Lower right side panel of a delivery robot. Datum: the ground midway between its wheels; sizes in mm.

- Upper panel: its lower edge is at height 335.4 from the front to 160 behind the datum, then climbs to 410.4 at 239 behind.
- Skirt: top edge at 236.2.
- The side is 241 from the middle at height 335, leans in 1.5° downward, and rolls in to 198 at nose and tail.
- Light strip, flexible, 19 high and 4 thick, on 1 mm tape: centre height 293, from 253 ahead of the datum round the rear corner. A 10 mm socket leaves its back at 228 ahead.
- Loudspeaker duct, mouth 72 × 14: 315 ahead, height 293.
- Air inlet screen, slits over 69 × 12: 277 behind, height 354.
- Rain, jets of water, sun.
- 60 a year, without steel moulds.

The light strip decides the shape. A slot through the wall would be a leak 640 mm long, so the strip lies in a formed groove 4 mm deep and the wall runs on behind it. Only an 11 mm hole for the socket goes through, and the tape seals round that. On its tape the strip stands 1 mm proud. The groove's walls flare at 35°, so the sheet can be drawn in and released.

ASA sheet, thermoformed to a 3 mm wall and then routed, suits 60 a year and the sun. The upper edge follows the step of the panel above, 0.8 mm lower: that leaves a gap of 0.8 on the level and 0.6 square to the climb. The lower edge clears the skirt by 1.6. Two 70 × 12 mm slots serve loudspeaker and air inlet. Their corners, like the two bends of the upper edge, have the 4 mm radius that the router leaves; the panel's four corners at nose and tail are sharp.

CAD program (build123d, mm):

```python
"""Right waist."""

import functools
import math
from itertools import accumulate, pairwise
from build123d import *

WALL = 3
GAP = 0.8
CREASE, HALF_WIDTH = 198, 243  # where the crowned middle meets the sides, and the flat of the sides
SEAM_Z = 237
FOLD_Z, TUCK, TUMBLE = 407, 1.5, -1  # the sides lean in by these angles below and above this height
ROLL_SLOPE = 1.9  # how steeply a side leaves the crease, against its mean slope
OUTLINE = [
    (-375, 200, 38, 140), (-380, 300, 38, 142), (-379, 400, 37, 145), (-371, 480, 32, 145),
    (-351, 547, 28, 135), (-320, 600, 25, 119), (-282, 645, 21, 99), (-231, 685, 16, 76),
    (-174, 712, 12, 57), (-100, 727, 10, 47), (0, 729, 10, 46), (150, 728, 10, 46),
    (280, 726, 10, 45), (338, 723, 10, 44), (380, 706, 10, 43), (397, 665, 11, 44),
    (399, 610, 12, 48), (397, 520, 12, 52), (392, 400, 12, 54), (385, 290, 12, 54), (372, 200, 12, 54),
]
STEP = [(-450, 335), (160, 335), (239, 410), (450, 410)]  # joint between flank and waist: y, z
TRIM_R = 4  # corners that the router leaves
STRIP_Y, STRIP_Z, STRIP_H = (-253, 374), 293, 19
GROOVE_DEPTH, GROOVE_FLARE = 4, 35  # the strip lies in a formed groove, whose walls have this draft
STRIP_PLUG_Y = -228
STRIP_PLUG_HOLE = 11
SLOT, FRONT_SLOT, REAR_SLOT = (70, 12), (-315, STRIP_Z), (277, 354)
CAMERA_Z = 617


def lengthwise(x):
    """Sketch plane with (y, z); it extrudes to the robot's left."""
    return Plane.YZ.offset(x)


def bosses(plane, points, d, height, mode=Mode.ADD):
    with BuildSketch(plane) as circles:
        with Locations(*points):
            Circle(d / 2)
    extrude(circles.sketch, amount=height, dir=plane.z_dir, mode=mode)


def holes(plane, points, d, depth):
    bosses(plane, points, d, depth, Mode.SUBTRACT)


def pads(plane, points, size, height, radius=0, mode=Mode.ADD):
    with BuildSketch(plane) as rectangles:
        with Locations(*points):
            if radius:
                RectangleRounded(*size, radius)
            else:
                Rectangle(*size)
    extrude(rectangles.sketch, amount=height, dir=plane.z_dir, mode=mode)


def pockets(plane, points, size, depth, radius=0):
    pads(plane, points, size, depth, radius, Mode.SUBTRACT)


def prism(plane, corners, height, radius=0, mode=Mode.ADD):
    with BuildSketch(plane) as outline:
        Polygon(*corners, align=None)
        if radius:
            fillet(outline.vertices(), radius)
    extrude(outline.sketch, amount=height, dir=plane.z_dir, mode=mode)


RUN = [0, *accumulate(math.dist(a[:2], b[:2]) for a, b in pairwise(OUTLINE))]


@functools.cache
def crease_normals():
    crease = Edge.make_spline([Vector(0, y, z) for y, z, *_ in OUTLINE], parameters=RUN)
    return [Vector(1, 0, 0).cross(crease.tangent_at((0, y, z))) for y, z, *_ in OUTLINE]


def side_view(x, offsets, foot):
    """The crease, moved outward row by row and closed at the height foot."""
    points = [Vector(x, y, z) + normal * by for (y, z, *_), normal, by in zip(OUTLINE, crease_normals(), offsets)]
    chin, tail = points[0], points[-1]
    below = Wire.make_polygon([tail, (x, tail.Y, foot), (x, chin.Y, foot), chin], close=False)
    return Wire([Edge.make_spline(points, parameters=RUN), *below.edges()])


def crown_offsets(x, depth):
    return [crown * (1 - (x / CREASE) ** 2) - depth * math.hypot(1, 2 * crown * x / CREASE**2) for _, _, crown, _ in OUTLINE]


def crown_section(x, depth):
    return side_view(x, crown_offsets(x, depth), 170 - depth)


@functools.cache
def crown_body(depth=0):
    """Nose, roof and tail as one solid, this deep under the skin."""
    past = CREASE + 10 + depth
    return Solid.make_loft([crown_section(x, depth) for x in (-past, 0, past)])


def rolled(u):
    """How far a side has come out, from the crease (0) to its flat (1)."""
    return ROLL_SLOPE * u - (ROLL_SLOPE - 1) * u * u


def roll_end(z):
    """How much of its roll a side has run through where it meets its flat, at a height below the fold."""
    share = (on_flank(1, 0, z).origin.X - CREASE) / (HALF_WIDTH - CREASE)
    return (ROLL_SLOPE - math.sqrt(ROLL_SLOPE**2 - 4 * (ROLL_SLOPE - 1) * share)) / (2 * (ROLL_SLOPE - 1))


def on_flank(side, y, z):
    """The plane of a side's flat at that place, with z outward and x level."""
    lean = math.radians(TUMBLE if z > FOLD_Z else TUCK)
    x = HALF_WIDTH + (z - FOLD_Z) * math.tan(lean)
    return Plane((side * x, y, z), x_dir=(0, side, 0), z_dir=(side * math.cos(lean), 0, -math.sin(lean)))


@functools.cache
def side_body(depth=0):
    """The left side as one solid, this deep under the skin."""
    rise = HALF_WIDTH - CREASE

    def section(u):
        slope = ROLL_SLOPE - 2 * (ROLL_SLOPE - 1) * u
        sunk = depth / math.hypot(1, slope)
        offsets = [-roll * u - (depth * math.hypot(roll, rise * slope) - sunk * roll) / (rise * slope) for *_, roll in OUTLINE]
        return side_view(CREASE + (rise + 0.2) * rolled(u) - sunk, offsets, 170 - depth)

    body = Solid.make_loft([section(u) for u in (-0.12, 0.16, 0.44, 0.72, 1)])
    for z in (SEAM_Z, CAMERA_Z):
        body = body.split(on_flank(1, 0, z).offset(-depth), Keep.BOTTOM)
    return body


@functools.cache
def groove_body(depth=0):
    """What the left side loses to the groove of its light strip, this deep under the skin."""
    rise, roll, flare = HALF_WIDTH - CREASE, OUTLINE[-2][3], math.tan(math.radians(GROOVE_FLARE))
    floor, play = GROOVE_DEPTH + depth, 0.2 + depth * math.tan(math.radians(90 - GROOVE_FLARE) / 2)

    def slope(u):
        return Vector(rise * (ROLL_SLOPE - 2 * (ROLL_SLOPE - 1) * u), -roll)

    def section(edge, sunk):
        spread = play + (floor - sunk) * flare
        z = STRIP_Z + edge * (STRIP_H / 2 + spread)
        flat, crease = on_flank(1, 0, z).origin.X - sunk, on_tail(CREASE, z).origin.Y

        def corner(u):
            return Vector(CREASE + rise * rolled(u), crease - roll * u, z) - Vector(0, 0, sunk).cross(slope(u).normalized())

        last = (on_tail(CREASE, STRIP_Z).origin.Y - STRIP_Y[1]) / roll
        onward = -slope(last).normalized()
        start, bend, end = Vector(flat, STRIP_Y[0] - spread, z), Vector(flat, corner(roll_end(z)).Y, z), corner(last) + onward * spread
        outside = [end + (onward.cross(Vector(0, 0, 1)) + onward * flare) * 20, (flat + 20, crease, z), start + Vector(1, -flare) * 20]
        return Wire([Edge.make_three_point_arc(bend, corner((roll_end(z) + last) / 2), end), *Wire.make_polygon([end, *outside, start, bend], close=False).edges()])

    half = [(0.9, floor), (1, floor - 0.1), (1, depth - 1)]  # the floor eases into the walls
    return Solid.make_loft([section(s * edge, sunk) for s in (-1, 1) for edge, sunk in half[::s]], ruled=True)


@functools.cache
def waist_body(depth=0):
    """The left side with its groove, this deep under the skin."""
    return side_body(depth) - groove_body(depth)


def on_skin(body, start, way):
    """The plane that touches a body where a ray meets it, with z outward and x level."""
    point, normal = min(body.find_intersection_points(Axis(start, way)), key=lambda hit: (hit[0] - Vector(start)).length)
    return Plane(point, x_dir=Vector(0, 0, 1).cross(normal), z_dir=normal)


@functools.cache
def on_tail(x, z):
    return on_skin(crown_body(), (x, 500, z), (0, -1, 0))


def keep_layer(body, outer, inner=None):
    """Keeps what lies between two depths under the skin."""
    add(body(outer), mode=Mode.INTERSECT)
    if inner is not None:
        add(body(inner), mode=Mode.SUBTRACT)


def side_trim(side, end):
    """The outline of the flank (1), above the joint, or of the waist (-1), below it, as far as the height end."""
    return [*[(y, z + side * GAP / 2) for y, z in STEP], (STEP[-1][0], end), (STEP[0][0], end)]


@functools.cache
def make_left_waist():
    with BuildPart() as waist:
        prism(lengthwise(CREASE + GAP / 2), side_trim(-1, SEAM_Z + GAP), 60, TRIM_R)
        keep_layer(waist_body, 0, WALL)
        holes(lengthwise(CREASE), [(STRIP_PLUG_Y, STRIP_Z)], STRIP_PLUG_HOLE, 60)
        pockets(lengthwise(CREASE), [FRONT_SLOT, REAR_SLOT], SLOT, 60, TRIM_R)
    return waist.part


part = make_left_waist()

with BuildPart() as other:
    add(part.mirror(Plane.YZ))

result = other.part
```
